- Closes the back of a robot's wrist, behind the last motor.
- Datum: the wrist's tail face, 76 × 52 mm, which lies 50.5 mm behind the axis that the wrist swings about.
- Four M3 threads in that face, 64 × 40 mm apart. A gasket lies between, 1 mm thick when squeezed.
- The motor's end stops 1.5 mm inside the face.
- The wrist swings ±120° in a fork. Everything on its tail, screw heads included, must stay within 64 mm of the swing axis and within 78 mm of width.
- It must be bonded to the wrist for protective earth. The wrist is of aluminium, black anodised.
- Coolant mist, wiping, light knocks; every gram here costs payload.
- 500 a year.

Swing room and weight ask for a thin plate. I take 1.52 mm of 5052-H32, laser cut and black anodised. At 76 × 52 mm it weighs about 16 g; the same in steel would be 47. The laser leaves the edges sharp for a hand that wipes the wrist, so they are broken by 0.3 mm all round, on both faces, before anodising.

It has the outline of the tail face, with 3 mm corners, so nothing projects in the fork. With gasket, washers and button heads the stack is 4.6 mm high. The farthest head then passes at √(55.1² + 22.9²) = 59.7 mm from the swing axis, inside the 64.

Nothing stands inward from the plate, as the motor's end is 2.5 mm away across the gasket.

Anodising and rubber both insulate. The screws therefore get serrated washers on masked seats, and carry the earth from the wrist to the cap. For this the wrist's four threads must be bare too: plugged while it is anodised, or tapped afterwards.

The part in build123d (millimetres):

```python
"""Wrist cap. The origin is the middle of its inner face, which lies on the gasket, 1 mm behind the wrist's tail face; X runs along the swing axis, Z away from the wrist."""

import math
from collections import namedtuple
from build123d import *

BREAK = 0.3  # chamfer all round the plate, on both faces, for the hand that wipes it
SIDES = (1, -1)  # left, right
SHEET = 1.52
PITCH = {3: 0.5, 4: 0.7, 5: 0.8, 6: 1, 8: 1.25, 12: 1, 16: 1.5}
CLEAR = {3: 3.4, 4: 4.5, 5: 5.5, 6: 6.6, 8: 9, 10: 11}


def grid(across, high, at=(0, 0)):
    return [(at[0] + a * across / 2, at[1] + b * high / 2) for a in SIDES for b in SIDES]


WRIST_HALF = 38
TAIL_HALF = 26
TAIL_SCREWS = grid(64, 40)


def outline(corners):
    """A flat face through corners (u, v) or (u, v, radius)."""
    with BuildSketch() as sketch:
        Polygon(*[c[:2] for c in corners], align=None)
        for u, v, r in [c for c in corners if len(c) > 2 and c[2]]:
            fillet(sketch.vertices().sort_by_distance((u, v, 0))[0], r)
    face = sketch.face()
    return face if face.normal_at().Z > 0 else -face


def oblong(u0, u1, v0, v1, r=0):
    return outline([(u0, v0, r), (u1, v0, r), (u1, v1, r), (u0, v1, r)])


def slab(across, high, r=0, inset=0, at=(0, 0)):
    u, v = across / 2 - inset, high / 2 - inset
    return oblong(at[0] - u, at[0] + u, at[1] - v, at[1] + v, max(r - inset, 0))


def disc(d, u=0, v=0):
    return Face(Wire.make_circle(d / 2, Plane((u, v, 0))))


def prism(face, plane, start, end, mode=Mode.ADD, taper=0):
    """Extrudes a flat face from start to end above the plane."""
    extrude(plane.offset(start) * face, abs(end - start), dir=plane.z_dir * math.copysign(1, end - start), taper=taper, mode=mode)


def spun(corners, plane=Plane.XY, mode=Mode.ADD):
    """Revolves a half section (radius, height) about the plane's normal."""
    revolve(plane.location * (Plane.XZ * outline(corners)), Axis(plane.origin, plane.z_dir), mode=mode)


def rod(d, plane, start, end, mode=Mode.ADD, at=(0, 0)):
    prism(disc(d, *at), plane, start, end, mode)


Skim = namedtuple("Skim", "plane")  # a faced surface
Seat = namedtuple("Seat", "plane d depth cored lead at", defaults=[0, BREAK, (0, 0)])  # a round seat, opened from the cored size
Bore = namedtuple("Bore", Seat._fields, defaults=[0, BREAK, (0, 0)])  # a seat of H7, finished with the boring head
Pocket = namedtuple("Pocket", "plane face depth above", defaults=[0])
Profile = namedtuple("Profile", "plane face depth")  # all outside the face is cut away
Break = namedtuple("Break", "plane face mouth", defaults=[False])  # a chamfer along this outline: the edge of a faced surface, or the mouth of a pocket
Undercut = namedtuple("Undercut", "plane d depth hole")  # the back of a wall, faced through its hole
POINT = math.tan(math.radians(20))  # of a 140 degree drill


def hole_section(d, depth, kind, above):
    r = d / 2
    if kind in ("tap", "ream"):
        core, deeper = ((d - PITCH[d]) / 2, depth + 2.5 * PITCH[d]) if kind == "tap" else (r - 0.1, depth + 1)
        return [(0, above + 0.1), (r, above + 0.1), (r, -depth), (core, -depth), (core, -deeper), (0, -deeper - core * POINT)]
    end = depth + 0.1 * (kind != "sink")
    return [(0, above + 0.1), (r, above + 0.1), (r, -end), (0, -end)]


def edge_break(cut):
    """The ring that a chamfer takes off round an outline."""
    inner, outer = (cut.face.outer_wire().offset_2d(by, Kind.INTERSECTION) for by in (-2 * BREAK, 2 * BREAK))
    with BuildPart() as waste:
        prism(Face(outer), cut.plane, BREAK, -3 * BREAK)
        add(Solid.make_loft([cut.plane.offset(BREAK) * inner, cut.plane.offset(-3 * BREAK) * outer], True), mode=Mode.SUBTRACT)
    return waste.part


def machined(cuts):
    for cut in cuts:
        if isinstance(cut, Skim):
            prism(slab(1500, 1500), cut.plane, 0, 40, Mode.SUBTRACT)
        elif isinstance(cut, (Seat, Bore)):
            r, mouth = cut.d / 2, cut.plane.shift_origin(cut.plane.from_local_coords(cut.at))
            lead = [(r + cut.lead, 0), (r, -cut.lead)] if cut.lead else []
            spun([(0, 3), (r + cut.lead, 3), *lead, (r, -cut.depth), (0, -cut.depth)] if not cut.lead else [(0, 0), *lead, (r, -cut.depth), (0, -cut.depth)], mouth, Mode.SUBTRACT)
        elif isinstance(cut, Pocket):
            prism(cut.face, cut.plane, cut.above, -cut.depth, Mode.SUBTRACT)
        elif isinstance(cut, Undercut):
            rod(cut.d, cut.plane, 0, -cut.depth, Mode.SUBTRACT)
        elif isinstance(cut, Break) and cut.mouth:
            prism(cut.face, cut.plane, -BREAK, 3 * BREAK, Mode.SUBTRACT, -45)
        elif isinstance(cut, Break):
            add(edge_break(cut), mode=Mode.SUBTRACT)
        elif isinstance(cut, Profile):
            prism(Face(slab(600, 600).outer_wire(), [cut.face.outer_wire()]), cut.plane, 0, -cut.depth, Mode.SUBTRACT)
        else:
            tool = Solid.revolve(Plane.XZ * outline(hole_section(cut.d, cut.depth, cut.kind, cut.above)), 360, Axis.Z)
            add([cut.plane.location * Pos(*spot) * tool for spot in cut.spots], mode=Mode.SUBTRACT)


def flat(face, *openings):
    with BuildSketch() as sketch:
        add(face)
        add(list(openings), mode=Mode.SUBTRACT)
    return sketch.face()


def bores(d, places):
    return [disc(d, *place) for place in places]


def wrist_cap_flat():
    return flat(slab(2 * WRIST_HALF, 2 * TAIL_HALF, 3), *bores(CLEAR[3], TAIL_SCREWS))


face = wrist_cap_flat()
thick = SHEET
cuts = [Break(plane, face) for plane in (Plane.XY.offset(SHEET), Plane((0, 0, 0), x_dir=(1, 0, 0), z_dir=(0, 0, -1)))]  # before anodising

with BuildPart() as piece:
    prism(face, Plane.XY, 0, thick)
    machined(cuts)

result = piece.part
```
